Front half of a toy robot's left shoulder. It turns all round with the arm, and the arm lifts sideways inside it. Datum: where both axes cross, on the open face; x down, y outboard, z forward.

- Rear half's rim: x = -15 to 14 at y = -12, -13.5 to 8 at 6, -9.5 to 3.5 at 13.3. On top a ridge stands out from it from y = -7 to 9.5, and reaches x = -17.2 at y = 2. Its 4.8 mm socket for a 2.2 mm screw lies at (0, 0), 1 mm deep.
- Torso: flat pad at y = -12.2.
- Swing peg, on the y axis: 9 mm round, with flats 4 mm apart from y = -12.05 to -10.25, then a head to -8.75. It must not turn in the armour.
- Arm: 10.4 mm thick, bored 5 mm along z from its front face to z = 0. It lifts from 10° inward of x to 91° outward.
- Friction ring: 5 mm inside, 1.5 mm cord, on the arm's front face, to be squeezed to 1.14 mm.
- Friction: about 65 mN m in swing, 80 in lift.
- 200,000 a year.

Two axes meet in this shell, and it bears a part of each. It is moulded in red ABS with 1.6 mm walls, split on the plane that holds the swing axis, so every opening leaves a straight-opening mould.

The lift pivot is the screw boss itself: 4.6 mm across, through the front half of the arm and 1 mm into the rear armour, which it also locates. Round it a 7.6 mm seat ends 6.34 mm from the seam. The arm's face is at 5.2 mm, so the ring has its 1.14 mm.

A slot open downward and outward lets the arm lift, with 0.35 mm beside it. Its edges are the stops.

The inner wall has a window that keys the peg by its flats. It is 4.14 mm wide at its deep end and widens toward the seam, so that it leaves the mould. A rib thickens the wall round the peg's head. A ridge along the top and a plate 0.6 mm proud on the front give the armour its look. A solid ridge, with the wall behind it, would be about 4 mm thick at the seam, where it would sink and hold up the mould while it cools. So the ridge is hollowed from the open face, to a wall of 1.6 mm like the rest.

CAD program (CadQuery, mm):

```python
"""Left front armour."""

import math
import cadquery as cq

WALL = 1.6
DRAFT, SHUT_OFF = 1.5, 3.2  # walls, and the edges of windows where the mould's halves shut on each other
PILOT_D = 1.8
PILOT_DEPTH = 18
PIN_DRAFT = 0.55
BOSS_D = 4.6
SPIGOT = 1  # a boss enters its mate by this much and locates the halves
PEG_JOURNAL = 9
PEG_KEY = 4
CORD = 1.5
SQUEEZE = 0.24
RING_ROOM = CORD * (1 - SQUEEZE)
ARMOUR = [(-12, -15, 14, 12.5, 12.5, 5), (-4, -15.5, 12, 14, 14, 5.5), (6, -13.5, 8, 13.5, 13.5, 4.5), (11, -11.5, 5.5, 12, 12, 4), (13.3, -9.5, 3.5, 9.5, 9.5, 3)]
ARMOUR_RIDGE = [(-12, -9), (-15.6, -7), (-17.2, 2), (-12.5, 9.5), (-9, 6)]
RIDGE_HEIGHT, RIDGE_LEAN = 4.5, 22
ARMOUR_PLATE = [(-9, -9.5), (7, -9.5), (2.8, 7), (-7.8, 8)]
ARM_SLOT, ARM_HEAD_WIDTH = [(20, -10.2), (20, 20), (-7.5, 20), (-7.5, -8.4), (9, -8.4)], 5.2


def slope(degrees):
    return math.tan(math.radians(degrees))


def oblong(x0, x1, y0, y1):
    return [(x0, y0), (x1, y0), (x1, y1), (x0, y1)]


def rounded(points, blend, closed=True):
    """A wire through the points, each corner eased over blend to either side."""
    edges, eased = [], []
    for k, p in enumerate(points):
        ease = blend if closed or 0 < k < len(points) - 1 else 0
        eased.append([p + (q - p) * min(ease / (q - p).Length, 0.42) for q in (points[k - 1], points[(k + 1) % len(points)])])
    for k, (a, b) in enumerate(eased):
        if (a - b).Length > 1e-6:
            edges.append(cq.Edge.makeBezier([a, points[k], b]))
        edges.append(cq.Edge.makeLine(b, eased[(k + 1) % len(points)][0]))
    return cq.Wire.assembleEdges(edges)


def outward(points, k):
    """How corner k of an anticlockwise outline moves when its sides move out by 1."""
    a, b = (points[k] - points[k - 1]).normalized(), (points[(k + 1) % len(points)] - points[k]).normalized()
    return cq.Vector(a.y + b.y, -a.x - b.x, 0) * (1 / (1 + a.dot(b)))


def prism(outline, z0, z1, draft=DRAFT, inset=0, blend=0):
    """An outline at z0, drawn to z1 and narrowing on the way by draft."""
    points = [cq.Vector(x, y, 0) for x, y in outline]
    if sum(p.cross(q).z for p, q in zip(points, points[1:] + points[:1])) < 0:
        points.reverse()
    levels = (z0, inset), (z1, inset + abs(z1 - z0) * slope(draft))
    wires = [
        rounded([p - outward(points, k) * shrink + cq.Vector(0, 0, z) for k, p in enumerate(points)], blend)
        for z, shrink in levels
    ]
    return cq.Solid.makeLoft(wires, True)


def post(d, z0, z1, draft=0):
    """A round post or hole on the z axis, d across at z0, widening by draft toward z1."""
    high = z1 - z0
    if draft:
        solid = cq.Solid.makeCone(d / 2, d / 2 + high * slope(draft), high)
    else:
        solid = cq.Solid.makeCylinder(d / 2, high)
    return solid.moved(cq.Location(cq.Plane((0, 0, z0), (0.6, 0.8, 0), (0, 0, 1))))


def limb_section(front, back, high_front, high_back, chamfer, lean=5):
    rear, fore = (high_back - chamfer) * slope(lean), (high_front - chamfer) * slope(lean)
    return [(back, 0), (back - rear, high_back - chamfer), (back - rear - chamfer, high_back), (front + fore + chamfer, high_front), (front + fore, high_front - chamfer), (front, 0)]


def between(rows, y):
    """The row at y, on curves that pass through the given rows and never overshoot them."""
    k = min(max(sum(r[0] <= y for r in rows) - 1, 0), len(rows) - 2)
    rate = lambda j, i: (rows[j + 1][i] - rows[j][i]) / (rows[j + 1][0] - rows[j][0])
    step = rows[k + 1][0] - rows[k][0]
    t, row = (y - rows[k][0]) / step, []
    for i in range(1, len(rows[0])):
        pairs = [(rate(max(j - 1, 0), i), rate(min(j, len(rows) - 2), i)) for j in (k, k + 1)]
        p, q = [2 * a * b / (a + b) * step if a * b > 0 else 0 for a, b in pairs]
        row.append((1 - t) ** 2 * ((1 + 2 * t) * rows[k][i] + t * p) + t * t * ((3 - 2 * t) * rows[k + 1][i] + (t - 1) * q))
    return row


def body(rows, section, inset=0, blend=1.2, count=9, ends=(DRAFT, DRAFT)):
    """Half of a link, lofted along y through rows (y, sizes of the section). With an inset it is the room inside, and reaches past the seam; a negative one lies outside the skin."""
    first, last = rows[0][0], rows[-1][0]
    corners = lambda y: [cq.Vector(u, v, 0) for u, v in section(*between(rows, min(max(y, first), last)))]
    fine = [first + inset + (last - first - 2 * inset) * k / 60 for k in range(61)]
    shapes = [corners(y) for y in fine]
    run = [0]
    for a, b in zip(shapes, shapes[1:]):
        run.append(run[-1] + math.hypot(fine[1] - fine[0], max((p - q).Length for p, q in zip(a, b))))
    wires = []
    for k in range(count):
        target = run[-1] * k / (count - 1)
        i = min(sum(s <= target for s in run) - 1, 59)
        y = fine[i] + (fine[1] - fine[0]) * (target - run[i]) / (run[i + 1] - run[i])
        points = corners(y)
        if inset:
            ways = [cq.Vector(1, 0, 0), *(outward(points, j) for j in range(1, len(points) - 1)), cq.Vector(-1, 0, 0)]
            near = [(corners(y + inset * math.sin(a / 4)), inset * math.cos(a / 4)) for a in range(-6, 7)]
            reach = [(max if inset > 0 else min)((p - other[j]).dot(way) / way.dot(way) + r for other, r in near) for j, (p, way) in enumerate(zip(points, ways))]
            points = [p - way * r for p, way, r in zip(points, ways, reach)]
        if inset > 0:
            for j, i in ((0, 1), (-1, -2)):
                points[j] = points[j] + cq.Vector(abs(points[j].x - points[i].x) / max(points[i].y, 3) * (1 if j == 0 else -1), -1, 0)
        tilt = slope(ends[0]) - (slope(ends[0]) + slope(ends[1])) * (y - fine[0]) / (fine[-1] - fine[0])
        points = [cq.Vector(p.x, y + p.y * tilt, p.y) for p in points]
        wires.append(rounded(points, max(blend - 0.4 * inset, 0.5), closed=False))
    return cq.Solid.makeLoft(wires)


def armour_form(inset):
    form = cq.Workplane(obj=body(ARMOUR, limb_section, inset, 1.6, 8, ends=(0.8, DRAFT)))
    if not inset:
        form = form.union(prism(ARMOUR_RIDGE, 0, RIDGE_HEIGHT, RIDGE_LEAN, blend=1))
    return form


def ridge_room():
    """The hollow of the ridge: a wall's thickness inside its outer sides and top, and open to the room behind it."""
    outline = ARMOUR_RIDGE[1:4] + [(-5, 9.5), (-5, -7)]
    return prism(outline, -1, RIDGE_HEIGHT - WALL, RIDGE_LEAN, WALL / math.cos(math.radians(RIDGE_LEAN)) - slope(RIDGE_LEAN))


def armour_notches():
    """The slot in which the arm lifts, and the key for the shoulder peg."""
    key = oblong(-PEG_KEY / 2 - 0.07, PEG_KEY / 2 + 0.07, ARMOUR[0][0] - 0.5, ARMOUR[0][0] + WALL + 1)
    return [prism(ARM_SLOT, -1, ARM_HEAD_WIDTH + 0.35, SHUT_OFF, -0.12), prism(key, PEG_JOURNAL / 2 + 0.2, -1, -SHUT_OFF)]


def make_left_front_armour():
    room = armour_form(WALL)
    wall = ARMOUR[0][0] + WALL

    # Bosses and ribs, ended in the middle of the wall that they stand on
    boss = post(BOSS_D, -SPIGOT, 40, 0.6)
    ring_seat = post(7.6, ARM_HEAD_WIDTH + RING_ROOM, 20, 1)
    backing = (
        cq.Workplane(obj=prism(oblong(-14, 8.5, wall - 0.5, wall + 1.2), 0, 34, -0.6))
        .cut(prism(oblong(-4.9, 4.9, wall - 2, wall + 3), -1, 4.9, 1))  # round the peg's head
    )
    below = cq.Workplane().box(700, 700, 100).translate((0, 0, -50))
    limit = armour_form(WALL / 2).union(post(12, -1, 8)).union(below)
    fittings = cq.Workplane()
    for feature in (boss, ring_seat, backing.val()):
        fittings.add(limit.intersect(feature))

    # The pilot cores the boss down to the wall, as far as a pin can reach
    axis = cq.Edge.makeLine(cq.Vector(0, 0, -50), cq.Vector(0, 0, 50))
    height = max(v.Z for v in axis.intersect(room.val()).Vertices())
    pilot = post(PILOT_D, -SPIGOT, min(height - 0.3, PILOT_DEPTH - SPIGOT), -PIN_DRAFT)

    # The part of a raised skin that lies within the plate's outline
    plate = (
        cq.Workplane(obj=body(ARMOUR, limb_section, -0.6, 1.6, 8))
        .intersect(prism(ARMOUR_PLATE, 11, 31, 8, blend=1))
    )

    hollows = cq.Workplane().newObject([room.val(), ridge_room(), *armour_notches()])
    return armour_form(0).union(plate).cut(hollows).union(fittings).cut(pilot)


result = make_left_front_armour()
```
